- Finger knob for the sideways drive of a microscope stage. It also houses the spring that gives the drive its drag.
- Datum: the shaft's axis and the left end of the arm it comes out of; distances run left.
- Shaft: 2.97 mm diameter, ends at 18 mm, with a 1 mm cross hole for a spring pin 6 mm long at 14.5 mm.
- Thrust washer: 7 mm diameter, outer face at 5.8 mm. The spring, 4.7 mm outside, stands on it round the shaft and is 5.6 mm long when fitted. It must not be squeezed more than 0.2 mm further.
- A sliding bar passes in front, 5 mm from the axis, and reaches out to 25.6 mm. A slider on its back comes within 3.7 mm of the axis, out to 20 mm.
- A thumb lever rides on the bar. When open it swings in towards the grip from the front, within 7.1 mm of the axis, out to 37 mm.
- Room: 48 mm to the left, 10.7 mm below the axis.
- Forced: 300 N mm, 157 N of thrust, or 30 N down on the grip.
- Wiped with ethanol; 1,500 a year.

The bar sweeps past just where a knob would normally sit. I therefore put the grip on a 20 mm neck. The neck is 7 mm in diameter and passes the slider with 0.2 mm to spare; the grip starts at 26 mm, 0.4 mm beyond the bar's furthest reach.

The neck's end is bored 5 mm wide and 5.4 mm deep for the spring. It stands 0.2 mm off the washer, so under a forced thrust the neck lands and the spring is squeezed no further.

Behind the spring, a 3 mm bore takes the shaft and a 1 mm hole the cross pin. At 300 N mm each neck wall carries about 300/4.5 = 67 N round the shaft and half the 157 N thrust along it. Together that is 103 N on 1.5 mm of pin, or 69 MPa, which aluminium bears.

It is turned from drawn 6061 rod with 44 ribs, which serve as the grip without a knurling step. The grip is 11.5 mm across and 9 mm long. A 1 mm fillet joins it to the neck, and black anodising protects it.

The model, in build123d:

```python
"""X knob. z = 0 is the end of the neck, 6 mm left of the arm; z runs right, towards the arm."""

from build123d import *

PLAY = 0.03  # tolerance for finding the edges where neck and grip meet
LEAD_IN = 0.3
EDGE = 0.4
SHAFT_D = 3
DRAG_L = 5.6
DRAG_ROOM_D = 5
KNOB_FLOAT = 0.2
KNOB_D, KNOB_L, KNOB_RIBS, RIB_DEPTH = 11.5, 9, 44, 0.25
NECK_D = 7
NECK_BLEND = 1
X_NECK = 20
KNOB_BORE_L = 13
CROSS_IN = 8.5
CROSS_D = 1
CROSS_ANGLE = 125


def polar(r, angle):
    return Vector(r, 0).rotate(Axis.Z, angle)


def turned(steps, ends=(0, 0)):
    """A round piece along z from (diameter, from, to) steps, with chamfered ends."""
    with BuildPart(mode=Mode.PRIVATE) as piece:
        with BuildSketch(Plane.XZ):
            Polygon((0, steps[0][1]), *[(d / 2, z) for d, *zs in steps for z in zs], (0, steps[-1][2]), align=None)
        revolve(axis=Axis.Z)
        for end, size in zip((0, -1), ends):
            if size:
                chamfer(piece.faces().sort_by(Axis.Z)[end].edges(), size)
    return piece.part


def ribbed(d, ribs):
    return [tuple(polar(d / 2 - RIB_DEPTH * (i % 2), 180 * i / ribs))[:2] for i in range(2 * ribs)]


CROSS_WAY = polar(1, CROSS_ANGLE)
neck = X_NECK

with BuildPart() as knob:
    add(turned([(KNOB_D, -neck - KNOB_L, -neck), (NECK_D, -neck, 0)], (EDGE, LEAD_IN)))
    root, rim = knob.edges().filter_by(GeomType.CIRCLE).filter_by_position(Axis.Z, -neck - PLAY, -neck + PLAY).sort_by(SortBy.RADIUS)
    fillet(root, NECK_BLEND)
    chamfer(rim, EDGE)
    with BuildSketch():
        Polygon(ribbed(KNOB_D, KNOB_RIBS), align=None)
    extrude(amount=-neck - KNOB_L, mode=Mode.INTERSECT)
    Hole(SHAFT_D / 2, KNOB_BORE_L)
    Hole(DRAG_ROOM_D / 2, DRAG_L - KNOB_FLOAT)
    with Locations(Plane((0, 0, -CROSS_IN), z_dir=CROSS_WAY)):
        Hole(CROSS_D / 2)

result = knob.part
```
